At each wing tip of a UAV stands an upright fin that hinders air from spilling round the tip. It is screwed to the flat end rib of the wing, whose chord is about 270 mm, with two 2.9 mm tapping screws: one 81 mm behind the leading edge and 21 above the wing's flat underside, the other 195 behind and 10 above. The fin may rise up to 130 mm above the underside and must not reach below it; it sees about 9 N sideways at 110 km/h, is likely to be knocked in a field landing, and is needed 400 times a year.

A flat plate does this job, and a knock matters more than the air load. I cut the fin with a router from 2 mm polycarbonate, which bends and springs back where a brittle plate would snap. A laser would char and yellow the edges of this plastic.

It starts 55 mm behind the leading edge, ends at 236 and rises to 117 mm with a swept front edge. The 9 N is spread over some 15,000 mm², and bends the plate with only a few megapascals where it leaves the rib. The four upper corners are rounded to 5 mm, so they catch less in handling.

The two screw holes are 3.2 mm, free on the 2.9 mm screws. Three more holes of that size lie in the rear half. With no bend and no countersink, the same plate fits both tips.

The part in FreeCAD (millimetres):

```python
"""Tip fin."""

import FreeCAD as App
import Part
from FreeCAD import Vector

FIN_PLATE = 2
TIP_FIN = ((-55, 0), (-55, 31), (-165, 117), (-215, 112), (-221, 102), (-236, 0))
TIP_FIN_SCREWS, TIP_FIN_HOLES = ((-81, 21), (-195, 10)), ((-193, 75), (-195, 54), (-200, 35))


def pegs(places, d, low, high):
    return [Part.makeCylinder(d / 2, high - low, Vector(x, low, z), Vector(0, 1, 0)) for x, z in places]


def spanwise(points, y0, y1):
    """Extrudes a side view (x, z) from y0 to y1."""
    corners = [Vector(x, y0, z) for x, z in points]
    return Part.Face(Part.makePolygon(corners + corners[:1])).extrude(Vector(0, y1 - y0, 0))


fin = spanwise(TIP_FIN, -FIN_PLATE / 2, FIN_PLATE / 2)
corner_edges = [e for e in fin.Edges if abs(e.CenterOfMass.y) < 0.01 and e.CenterOfMass.z > 20]
fin = fin.makeFillet(5, corner_edges)
fin = fin.cut(pegs((*TIP_FIN_SCREWS, *TIP_FIN_HOLES), 3.2, -FIN_PLATE, FIN_PLATE))

result = fin
Part.show(result)
```
